On the side of a robot tool changer's wrist half, a housing holds a 19-pole contact block and protects its wiring to a 19-pole M16 connector that points outboard; 300 are needed a year. From the docking face and the contact axis, the changer's side is 21 mm inboard, with M4 threads 7.7 mm deep and 8 mm locating sleeves that stand out 3.2 mm, 23 mm either side of the axis and 5.5 mm back; the contact block needs a 25 mm bore from 5 to 13 mm back, a seat for its 30.8 mm collar 5 mm back, and an M3 set screw from inboard at 10.5 mm back. The connector is 21 mm long with a 21 mm flange, is soldered outside and then put through the wall from within, and may not pass 49 mm outboard; the housing must end within 55 mm of the docking face and keep dirt out.

The fitter solders the connector in the open, so the wiring room has to let it in afterwards. The room is 42 x 32 mm and open at the back. The 21 mm connector goes in there and then slides outboard through a 16.25 mm hole. With the housing ending 31 mm outboard and 14 mm of connector outside it, the total is 45 of the 49 mm allowed.

Milling from aluminium 6061-T6 suits 300 a year, and the room's corners have a 5.5 mm radius for the cutter. A recess 2.8 mm deep in the back takes a 2 mm lid on a squeezed gasket, on four M3 threads.

Two M4 x 50 screws run across the housing in front of the wiring room. Their holes are 43.5 mm long, which leaves 6.5 mm of screw to enter the changer's side, 1.2 mm short of the end of its threads. Notches in the outer front corners give the heads a seat that a key can reach. The 8 mm sockets at the inboard ends fit over the sleeves and set the position.

CAD program (CadQuery, mm):

```python
"""Master signal housing."""

from math import radians, tan
import cadquery as cq

SIGNAL_T, SIGNAL_REACH = 45, 31
SIGNAL_ROW, SOCKET_ROW = 5.5, 28
ROOM_X = -5
SIDE_PITCH = 46
SLEEVE_SOCKET = (8, 3.5)  # diameter, depth
GASKET_GAP = 0.8
M3_TAP = (3, 2.5, 7.5, 9)  # diameter, core, depth, drilled
CLEAR = {4: 4.5}
SIDE_GRIP = 6.5
SIGNAL_IN, SIGNAL_H, SIGNAL_SCREW_L = 21, 60, 50
SIGNAL_GRIP = SIGNAL_SCREW_L - SIDE_GRIP
NOTCH_W, NOTCH_DEPTH, NOTCH_R = 12, 10.5, 4.5
SIGNAL_RECESS = (37, 5)  # diameter, depth
BLOCK_D = 25
BLOCK_Z = -13
KEY_TAP = (3, 2.5, 10, 11)
KEY_Z = -10.5
WIRE_ROOM, LID = (42, 32, 5.5), (48, 50, 5.5)  # length, width, corner
LID_DEPTH = 2
LID_SCREWS = [(x, y) for x in (-16.5, 16.5) for y in (-20.5, 20.5)]

socket_wall = SIGNAL_REACH - abs(ROOM_X) - WIRE_ROOM[0] / 2
signal_screws = [(s * SIDE_PITCH / 2, -SIGNAL_ROW) for s in (1, -1)]


def bore(plane, origin, points, d, depth):
    return cq.Workplane(plane, origin=origin).pushPoints(points).circle(d / 2).extrude(depth)


def tap(d, core, depth, drilled):
    """A tapped hole with its drill point, from the origin up along z."""
    tip = drilled + core / 2 * tan(radians(20))
    return (
        cq.Workplane("XZ")
        .polyline([(0, 0), (d / 2, 0), (d / 2, depth), (core / 2, depth), (core / 2, drilled), (0, tip)])
        .close()
        .revolve(360, (0, 0, 0), (0, 1, 0))
    )


def slab(size, depth):
    """A pocket with round corners, up from the housing's underside."""
    length, width, corner = size
    return (
        cq.Workplane("XY", origin=(ROOM_X, 0, -SIGNAL_T))
        .rect(length, width)
        .extrude(depth)
        .edges("|Z")
        .fillet(corner)
    )


housing = (
    cq.Workplane("XY", origin=(-SIGNAL_REACH, 0, -SIGNAL_T))
    .box(SIGNAL_IN + SIGNAL_REACH, SIGNAL_H, SIGNAL_T, centered=(False, True, False))
    .cut(bore("XY", (0, 0, 0), [(0, 0)], SIGNAL_RECESS[0], -SIGNAL_RECESS[1]))
    .cut(bore("XY", (0, 0, 0), [(0, 0)], BLOCK_D, BLOCK_Z))
    .cut(slab(LID, LID_DEPTH + GASKET_GAP))
    .cut(slab(WIRE_ROOM, SIGNAL_T + BLOCK_Z))
)

for x, y in LID_SCREWS:
    housing = housing.cut(tap(*M3_TAP).translate((ROOM_X + x, y, LID_DEPTH + GASKET_GAP - SIGNAL_T)))

housing = (
    housing
    .cut(bore("YZ", (-SIGNAL_REACH, 0, 0), [(0, -SOCKET_ROW)], SOCKET_HOLE := 16.25, socket_wall))
    .cut(bore("YZ", (SIGNAL_IN, 0, 0), signal_screws, SLEEVE_SOCKET[0], -SLEEVE_SOCKET[1]))
    .cut(bore("YZ", (SIGNAL_IN, 0, 0), signal_screws, CLEAR[4], -SIGNAL_GRIP))
    .cut(tap(*KEY_TAP).rotate((0, 0, 0), (0, 1, 0), -90).translate((SIGNAL_IN, 0, KEY_Z)))
)

notch = (
    cq.Workplane("XY", origin=(SIGNAL_IN - SIGNAL_GRIP - SIGNAL_REACH, (SIGNAL_H - NOTCH_W) / 2, -NOTCH_DEPTH))
    .box(SIGNAL_REACH, NOTCH_W, NOTCH_DEPTH, centered=(False, True, False))
    .edges("|X").edges("<Z").edges("<Y")
    .fillet(NOTCH_R)
)

result = housing.cut(notch).cut(notch.mirror("XZ"))
```
